As the rigid lid of a mower's fabric grass box, this part lets air out and carries the full box, 120 N, from a handle screwed on at x 221 and 492 mm on its centre line. Lengths run from the floor's front edge, x rearward and z square to the floor: a door closes on the lid along a plane at z 282 that rises rearward by 9° as far as x 240, and 6 mm frame wires stand at x 2.5, y ±159.5 up to z 234, where they bend forward into level hooks that hang on the mower's pegs. The bag, 327 mm wide and 594 mm long, hangs from a strip on each side along a line that starts at z 97 and climbs at 20°, each with six barbs 39.6 mm long, 77 mm apart, centred 335 mm along the line and 8.5 mm above it; 50,000 lids a year.

A broad thin lid that is lifted at its middle needs depth, not thickness. I mould it in PP with 2.5 mm walls and let the top rise in three tiers 14 mm apart, which stiffen it all round. Buttresses stiffen the sides beside the mouth.

The lower edge follows the bag's 20° line, and the mould parts along it. Six windows a side, 40 × 8 mm, take the barbs; two slides form them.

Under the handle the top is sunk by 30 mm, so that a hand fits round it. Rows of slots 3.6 to 5 mm wide in the rear part let the air out.

Inside the mouth, two clips 20 mm long hold the frame's uprights. Their mouths are 5 mm wide, so the 6 mm wire snaps in. Ribs beside them rest on the frame, which takes the lid's weight when the box hangs.

The part in FreeCAD (millimetres):

```python
"""Box top."""

import FreeCAD as App
import Part
from FreeCAD import Vector
from math import cos, radians, sin, tan


def polar(radius, angle, about=(0, 0)):
    return about[0] + radius * cos(radians(angle)), about[1] + radius * sin(radians(angle))


def both(half):
    """An outline, from its half on one side of the x axis."""
    return [*half, *((x, -y, *rest) for x, y, *rest in reversed(half) if y)]


def turned(axis, angle):
    return App.Placement(Vector(0, 0, 0), App.Rotation(Vector(*axis), angle))


def shifted(x, y, z):
    return App.Placement(Vector(x, y, z), App.Rotation())


def placed(shape, placement):
    shape.Placement = placement
    return shape


SIDES = -1, 1
SIDE = turned((1, 0, 0), 90)
WALL = 2.5
DRAFT = 1
SCREW_HOLE = 5.5
ROD_D = 6
DOOR_PIVOT = (-314, 295)
DOOR_RISE = 15
DOOR_RIM = 10
BOX_Z, BOX_RISE, BOX_L, BOX_HALF, BOX_CORNER = 38, 6, 602, 168, 42
CLOTH = 1
STRIP_T = 2
BAG_HALF = BOX_HALF - WALL - STRIP_T
LID_EDGE_Z, LID_EDGE_ANGLE, LID_REAR_Z, LID_LAP = 97, 20, 290, 17
CLIPS, CLIP_PITCH, CLIP_L, CLIP_MIDDLE = 6, 77, 40, 335
BOX_HANDLE_SCREWS = [(278, 0), (552, 0)]
BOX_PEG = (-316, 257)
DOOR = shifted(DOOR_PIVOT[0], 0, DOOR_PIVOT[1]) * turned((0, 1, 0), DOOR_RISE) * turned((0, 0, 1), 180)


def mouth(z):
    """The point at that height of the sloping face on which door and box close."""
    return DOOR_PIVOT[0] - DOOR_RIM / cos(radians(DOOR_RISE)) - (DOOR_PIVOT[1] - z) * tan(radians(DOOR_RISE)), z


# from the common frame into the box's own, whose x axis climbs to the rear
INTO_BOX = turned((0, 0, 1), 180) * turned((0, 1, 0), -BOX_RISE) * shifted(-mouth(BOX_Z)[0], 0, -BOX_Z)
LID = INTO_BOX * DOOR
LID_EDGE = shifted(0, 0, LID_EDGE_Z) * turned((0, 1, 0), -LID_EDGE_ANGLE) * shifted(CLIP_MIDDLE, 0, LID_LAP / 2)


def outline(corners, inset=0):
    """A wire through corners (x, y) or (x, y, radius), moved in by inset."""
    points = [Vector(c[0], c[1], 0) for c in corners]
    before, after = points[-1:] + points[:-1], points[1:] + points[:1]
    side = 1 if sum(a.cross(b).z for a, b in zip(points, after)) > 0 else -1
    bends = []
    for a, b, c, corner in zip(before, points, after, corners):
        u, v = (b - a).normalize(), (c - b).normalize()
        point = b + Vector(0, 0, side).cross(u + v) * (inset / (1 + u.dot(v)))
        if any(corner[2:]):
            radius = corner[2] - inset
            half_turn = u.getAngle(v) / 2
            reach = radius * tan(half_turn)
            middle = point + (v - u).normalize() * (radius / cos(half_turn) - radius)
            bends.append((point - u * reach, middle, point + v * reach))
        else:
            bends.append((point, None, point))
    edges = []
    for (start, middle, end), following in zip(bends, bends[1:] + bends[:1]):
        if middle is not None:
            edges.append(Part.Arc(start, middle, end).toShape())
        edges.append(Part.LineSegment(end, following[0]).toShape())
    return Part.Wire(edges)


def rect(x0, x1, y0, y1):
    return [(x0, y0), (x1, y0), (x1, y1), (x0, y1)]


def pad(corners, start, end, taper=0, inset=0):
    """A solid on an outline, from start to end, drawing in by taper."""
    drawn = inset + abs(end - start) * tan(radians(taper))
    sections = [
        outline(corners, inset).translated(Vector(0, 0, start)),
        outline(corners, drawn).translated(Vector(0, 0, end)),
    ]
    return Part.makeLoft(sections, True, True)


def lid_form(t=0):
    flare = tan(radians(LID_EDGE_ANGLE)) * tan(radians(DRAFT))
    plan = both([(-80, BOX_HALF - 80 * flare), (BOX_L - BOX_CORNER, BOX_HALF + (BOX_L - BOX_CORNER) * flare, 70), (BOX_L + 3, BOX_HALF - BOX_CORNER, 30)])
    form = placed(pad(rect(-60, 70 - t, -180, 180), -260, -12 - t), LID)
    for tier in range(3):
        top = both([(-60, 124), (562, 124, 30), (606, 88, 30)])
        form = form.fuse(placed(pad(top, DOOR_RIM - 14 * tier - t, -260, -40, 0.5 * t - 15 * tier), LID))
    recess = both([(318, 52, 15), (450, 76, 60), (512, 44, 20)])
    form = form.cut(placed(pad(recess, -20 - t, 20, -35, -0.5 * t), LID))
    form = form.common(pad(plan, LID_EDGE_Z - 20, 420, DRAFT, t))
    # buttresses beside the mouth
    buttresses = pad(both([(0, BOX_HALF + 10), (120, BOX_HALF + 11)]), LID_EDGE_Z - 20, 220, DRAFT, t).common(
        placed(pad([(12, 60), (14, 204), (72, 204), (115, 60)], -200, 200, inset=t), SIDE)
    )
    return form.fuse(buttresses)


FRAME_Y = BAG_HALF - CLOTH - ROD_D / 2
FRAME_X = 2.5
FRAME_CLIP_Z = 210


def lid_edge():
    """The lid's lower edge from the side: its front end, and the corner from which it runs level."""
    slope = tan(radians(LID_EDGE_ANGLE))
    return (-14, LID_EDGE_Z - 14 * slope), ((LID_REAR_Z - LID_EDGE_Z) / slope, LID_REAR_Z)


LID_BROW = [(-9, 430), (-12, 264), polar(145, 90 + DOOR_RISE - BOX_RISE, lid_edge()[0])]

# top of the frame's hooks, which lie on the pegs
PEG_Z = INTO_BOX.multVec(Vector(BOX_PEG[0], 0, BOX_PEG[1])).z
HOOK_TOP = PEG_Z + 5 + ROD_D

lid = lid_form().cut(lid_form(WALL))
profile = [Vector(x, -200, z) for x, z in [*lid_edge(), (650, LID_REAR_Z), (650, 430), *LID_BROW]]
lid = lid.common(Part.Face(Part.makePolygon(profile + profile[:1])).extrude(Vector(0, 400, 0)))

vents = [rect(x, x + 5.5, s * y, s * (y + 7)) for x in range(246, 496, 9) for y in (141, 154) for s in SIDES]
vents += [rect(x, x + 5.5, 91, 119) for x in range(411, 481, 8)]
lid = lid.cut(Part.makeCompound([pad(vent, 260, 400, 0.55) for vent in vents]))

for x, y in BOX_HANDLE_SCREWS:
    screw_x = LID.multVec(Vector(x, y, DOOR_RIM - 1)).x
    lid = lid.cut(Part.makeCylinder(SCREW_HOLE / 2, 140, Vector(screw_x, y, 260)))

clip_windows = Part.makeCompound([
    Part.makeBox(CLIP_L, 400, 8, Vector((i - (CLIPS - 1) / 2) * CLIP_PITCH - CLIP_L / 2, -200, -4))
    for i in range(CLIPS)
])
lid = lid.cut(placed(clip_windows, LID_EDGE))

# clips for the frame's uprights, and ribs that rest on its hooks
bore = Part.makeCone(ROD_D / 2 + 20 * tan(radians(0.6)), ROD_D / 2, 20, Vector(0, 0, FRAME_CLIP_Z - 20))
clip = (
    pad(rect(-5.5, 2.8, -5.5, 5.5), FRAME_CLIP_Z, FRAME_CLIP_Z - 20, 0.6)
    .cut(bore)
    .cut(pad(rect(0, 5, -2.5, 2.5), FRAME_CLIP_Z, FRAME_CLIP_Z - 20, -0.6))
)
rib = pad(rect(-14, -12, -4, 4), HOOK_TOP, 257, -0.6)
for s in SIDES:
    lid = lid.fuse(clip.translated(Vector(FRAME_X, s * FRAME_Y, 0)))
    lid = lid.fuse(rib.translated(Vector(FRAME_X, s * FRAME_Y, 0)))

# the room that the mould's steel leaves above the clips
for s in SIDES:
    shaft = rect(FRAME_X - 6, FRAME_X + 3.3, s * (FRAME_Y - 6), s * (FRAME_Y + 3.7))
    lid = lid.cut(pad(shaft, FRAME_CLIP_Z, 270, -0.5))

result = lid.removeSplitter()
Part.show(result)
```
